- Long side member of a welded carrier deck, 1,950 mm long overall.
- Datum: the deck's rear face and its top.
- At each end it meets a cross tube 45 mm wide and 45 high, flush above and below, and forms the deck's outer corner.
- Three cross tubes butt against its inner side, centred 427.5, 1,157.5 and 1,707.5 mm from the rear.
- A rubber track runs beneath, its lugs 80 mm below the deck's top.
- Load: half of a 500 kg payload, 2.45 kN, at the middle of the longest span.
- Rain and mud; water must not collect anywhere.
- 400 pieces a year.

The longest span is 730 mm. Taken as simply supported, it sees 2.45 x 730 / 4 = 447 N m. A 35 x 45 x 3 hollow section in S355, standing on its 35 mm side, carries that at about 90 MPa. Its 45 mm height matches the end tubes and leaves 35 mm above the track's lugs.

Both ends are mitred, so the corner closes without a cap and no tube end is left open. The two tubes differ in width, 35 against 45, so a 45° cut would not meet at the inner corner. The saw is set 52.1° from square, which runs the joint from corner to corner. The outer side is then 1,950 mm long and the inner side 1,860.

Sawing is the only operation before welding.

The model, in FreeCAD:

```python
"""Outer rail."""

import math
import FreeCAD as App
import Part
from FreeCAD import Vector

DECK_L = 1950
TUBE, NARROW, TUBE_WALL, TUBE_R = 45, 35, 3, 5
CORNER_MITRE = math.degrees(math.atan(NARROW / TUBE))


def tan(degrees):
    return math.tan(math.radians(degrees))


def rounded_bar(w, h, r, length):
    """Solid bar along x, centred, with its long edges rounded."""
    bar = Part.makeBox(length, w, h, Vector(-length / 2, -w / 2, -h / 2))
    return bar.makeFillet(r, [e for e in bar.Edges if e.BoundBox.XLength > length / 2])


def box_tube(w, h, wall, r, length, mitre=0):
    """Hollow section along x, centred. Mitred ends leave the -y side the longer."""
    stock = length + 2 * w * tan(mitre)
    tube = rounded_bar(w, h, r, stock).cut(
        rounded_bar(w - 2 * wall, h - 2 * wall, r - wall, stock))
    if not mitre:
        return tube
    long_x = length / 2 + w * tan(mitre)
    short_x = length / 2 - w * tan(mitre)
    outline = Part.makePolygon([
        Vector(-long_x, -w, -h),
        Vector(long_x, -w, -h),
        Vector(short_x, w, -h),
        Vector(-short_x, w, -h),
        Vector(-long_x, -w, -h),
    ])
    return tube.common(Part.Face(outline).extrude(Vector(0, 0, 2 * h)))


result = box_tube(NARROW, TUBE, TUBE_WALL, TUBE_R, DECK_L - TUBE, 90 - CORNER_MITRE)
Part.show(result)
```
